In each pole of a three-pole breaker, this part turns on a 2 mm main pin and props a pawl's tail, which pushes straight toward that pin with about 4 N (estimate) from 8.8 mm away, at 28 degrees below forward (angles with the breaker off), until a 1 mm pull rod or a rising push rod lifts it 12 mm behind the pin. Neighbouring poles are coupled by 2.4 mm pins, 11 mm from the main pin at 68 degrees above forward, one leaving toward the cover and one arriving from the base; a release must free its own pawl before it moves a neighbour, and the falling rocker's green flag, 13.6 to 14.5 mm from the main pin, must then drive this part on. Behind that flag it has to show red; pawl and body share the layer from 1.2 to 3 mm on the cover side of the seam, a case boss stands at 6 mm, the rocker's plate begins 0.9 mm on the base side, a torsion spring of 4.8 mm inside diameter round the main pin turns this part back against the flag, and 1.5 million a year each last 20,000 operations.

A small release force has to free a loaded pawl, so the load itself must not turn the latch. The step therefore faces the tail in line with the main pin, and a release has to overcome only friction and the latch's spring.

- **Step:** it overlaps the tail by 0.6 mm, so 0.6 / 8.8 rad = 4 degrees free it. The pressure is 4 / (0.6 x 1.8) = 4 MPa. Outside the step the arm lies 0.3 mm below the pin's centre line, clear of the propped tail. The freed tail swings inward over the step, and its arc rises off the arm.
- **Coupling:** a socket on one side holds a pin, and a 4.2 mm fork on the other takes the neighbour's. Its play of 0.9 mm at 11 mm is 4.7 degrees, more than the 4 needed. With both on each latch, one mould serves all poles.
- **Red field:** a curved wall from 12.6 to 13.4 mm radius passes behind the flag. A lug on it reaches out to 14.5 mm, where the flag pushes it.
- **Material:** red, glass-filled PBT, injection moulded, hardly swells in damp air and so keeps the small overlap. The bearing is 4.65 mm long.

CAD program (OpenSCAD, mm):

```openscad
// Latch. Its step props the pawl's tail in line with the main pin; the freed tail runs clear over its arm

$fn = 96;

SEAM_Z = 4.15;
RIB = 1.2;
DRAFT = 0.5;
PLAY = 0.15;
SLIP = 0.1;
BEARING_Z = 6;
PIN_D = 2;
ROCKER_Z = [0.9, 2.9];
LATCH_Z = [-3, -1.2];
HUB_R = 2.2;
PADDLE_R = 1.7;
HOOK_R = 8.8;
HOOK_ANGLE = -28;
HOOK_BITE = 0.6;
HOOK_BACK = 2;
FLAG_R = [13.6, 14.5];
FLAG_EDGE = -20;
RED_R = [12.6, 13.4];
RED_EDGE = -39;
RED_SPAN = 31;
TRIP_R = 11;
TRIP_ANGLE = 68;
TRIP_PIN_D = 2.4;
FORK_GAP = 4.2;  // a release frees its own latch within this play; the falling rocker then drives the neighbours' latches
PULL_D = 1;
TRIP_SEAT = -2;
eps = 0.01;

function polar(radius, angle) = radius * [cos(angle), sin(angle)];

PADDLE_AT = polar(12, 182);
TRIP_AT = polar(TRIP_R, TRIP_ANGLE);

back = LATCH_Z[0];
face = LATCH_Z[1];
inner = TRIP_R - 1.5;
outer = TRIP_R + 1.5;

module layer(low, high) {
    translate([0, 0, low]) linear_extrude(high - low) children();
}

module span(x0, y0, x1, y1) {
    translate([min(x0, x1), min(y0, y1)]) square([abs(x1 - x0), abs(y1 - y0)]);
}

module disc(radius, centre = [0, 0]) {
    translate(centre) circle(radius);
}

module sector(radii, start, size) {
    polygon([
        for (a = [0:size]) polar(radii[0], start + a),
        for (a = [0:size]) polar(radii[1], start + size - a)
    ]);
}

// A round boss below the plate; it narrows on the way down by the draft.
module boss(centre) {
    depth = back - (PLAY - BEARING_Z);
    translate([centre[0], centre[1], back])
        mirror([0, 0, 1])
            cylinder(h = depth, r1 = HUB_R, r2 = HUB_R - depth * tan(DRAFT));
}

module plate() {
    circle(HUB_R + 0.4);
    rotate(HOOK_ANGLE) {
        span(0, -HOOK_BACK, HOOK_R, HOOK_BITE);
        span(0, -HOOK_BACK, (RED_R[0] + RED_R[1]) / 2, -0.3);
    }
    polygon([
        [0, 0.6], [-8, 0.2], PADDLE_AT + [0, 1],
        PADDLE_AT + [0, -1.5], [-8, -2.4], [0, -2.4]
    ]);
    disc(PADDLE_R, PADDLE_AT);
    rotate(TRIP_ANGLE) {
        span(0, -1.4, TRIP_R, 1.4);
        span(inner, -FORK_GAP / 2 - RIB, outer, FORK_GAP / 2 + RIB);
    }
    disc(HUB_R, TRIP_AT);
}

difference() {
    union() {
        layer(back, face) plate();
        layer(face - eps, ROCKER_Z[0] - 0.2)  // a fork for the neighbour's trip pin
            rotate(TRIP_ANGLE)
                for (way = [1, -1])
                    span(inner, way * FORK_GAP / 2, outer, way * (FORK_GAP / 2 + RIB));
        layer(-SEAM_Z, ROCKER_Z[0] - 0.2) {
            sector(RED_R, RED_EDGE, RED_SPAN);  // red fills the window unless an open rocker's flag hides it
            sector([RED_R[0], FLAG_R[1]], FLAG_EDGE - 5, 5);  // the rocker drives the latch by this lug
        }
        boss([0, 0]);
        boss(TRIP_AT);
    }
    layer(-BEARING_Z, TRIP_SEAT) disc((TRIP_PIN_D + SLIP) / 2, TRIP_AT);
    layer(-BEARING_Z, BEARING_Z) {
        circle((PIN_D + PLAY) / 2);
        disc((PULL_D + PLAY) / 2, PADDLE_AT);
    }
}
```
